A belt idler sticks up out of the end of a beam, and the carriage above has to travel over it. Design the frame that encloses it; a separate lid closes the top.

Heights are from the beam's top, lengths from its end face, where an end plate stands. The wheel's axis is 70 mm from the end, adjustable by 5 mm each way. The belt is 50 mm wide, 46 mm in radius at its back, and reaches a height of 34. It comes in level, its teeth no lower than 28. The fork round the wheel is 73.6 wide, reaches from the end to 95 mm, and stands 4.6 mm proud; it must not lift out.

The beam's top is cut away for the fork, 74 wide and to 124 mm from the end. M5 slot nuts are available at ±25 from the centreline, only beyond this cut, and M6 screws come through the end plate at ±18, height 19. The carriage leaves a passage 86 mm wide and 38 high. Dry indoor use, 200 a year.

The passage sets the outside. I make the frame 82 mm wide, 2 mm clear on each side, and 33 mm high, which leaves 5 mm for the lid and its running gap. The belt's back stands 1 mm above the frame, so the lid can't be flat underneath: it needs a channel 54 mm wide and 2 mm deep, which clears the belt by 1 mm. The frame is 135 mm long and milled from 6061-T6 plate.

The inside is 60 mm wide for the 50 mm belt. At the belt's entry there is only a sill, 16 mm high, so the belt passes 12 mm above it. Two sunk M5 screws hold the sill to the slot nuts. The wall at the end plate is 12 mm thick and takes the two M6 screws.

Underneath, a relief 74 mm wide and 5 mm deep fits over the fork with 0.4 mm to spare. The fork can slide for tensioning but cannot rise. Above this relief the side walls are 11 mm thick, enough for six M4 threads for the lid.

CAD program (CadQuery, mm):

```python
"""Idler housing. Stands on the beam; the belt enters over the sill at -x.
x = 0 is the middle of its length, so the beam's end face is at x = 67.5."""

import cadquery as cq

TAP_DRILL = {4: 3.3, 5: 4.2, 6: 5, 8: 6.8}
CLEARANCE = {4: 4.5, 5: 5.5, 6: 6.6, 8: 9}
COUNTERBORE = {5: (9.5, 5.5), 6: (11, 6.5), 8: (14.5, 8.5)}  # diameter, depth
TAP_ROOM = 3  # drilled beyond a blind thread
GRID = 50
POCKET_W = 74
RELIEF_L, RELIEF_H = 108, 5  # fits over the fork and holds it down
HOOD_L, HOOD_W, HOOD_H, HOOD_R = 135, 82, 33, 2
HOOD_INSIDE, SILL_H = 60, 16
SILL_L, HOOD_BACK, HOOD_INSIDE_R = 13, 12, 6.5
SILL_SCREW_X = (SILL_L - HOOD_L) / 2
HOOD_SCREW_Y, HOOD_SCREW_Z = 18, 19
LID_THREAD = 10
LID_HOLES = [(x, y) for x in (-50, 0, 50) for y in (-35.5, 35.5)]


def rounded_block(length, width, height, r):
    return (
        cq.Workplane("XY")
        .box(length, width, height, centered=(True, True, False))
        .edges("|Z")
        .fillet(r)
    )


hood = rounded_block(HOOD_L, HOOD_W, HOOD_H, HOOD_R)
for floor, length in ((0, HOOD_L - HOOD_BACK - SILL_L), (SILL_H, HOOD_L)):
    hood = hood.cut(
        rounded_block(length, HOOD_INSIDE, HOOD_H, HOOD_INSIDE_R)
        .translate((HOOD_L / 2 - HOOD_BACK - length / 2, 0, floor))
    )
hood = hood.cut(
    rounded_block(2 * RELIEF_L, POCKET_W, RELIEF_H, HOOD_INSIDE_R)
    .translate((HOOD_L / 2, 0, 0))
)

hood = (
    hood.copyWorkplane(cq.Workplane("XY", origin=(SILL_SCREW_X, 0, SILL_H)))
    .pushPoints([(0, -GRID / 2), (0, GRID / 2)])
    .cboreHole(CLEARANCE[5], *COUNTERBORE[5], depth=SILL_H)
)
hood = (
    hood.copyWorkplane(cq.Workplane("XY", origin=(0, 0, HOOD_H)))
    .pushPoints(LID_HOLES)
    .cboreHole(TAP_DRILL[4], 4, LID_THREAD, depth=LID_THREAD + TAP_ROOM)
)
hood = (
    hood.copyWorkplane(cq.Workplane("YZ", origin=(HOOD_L / 2, 0, HOOD_SCREW_Z)))
    .pushPoints([(-HOOD_SCREW_Y, 0), (HOOD_SCREW_Y, 0)])
    .hole(6, HOOD_BACK)
)

result = hood
```
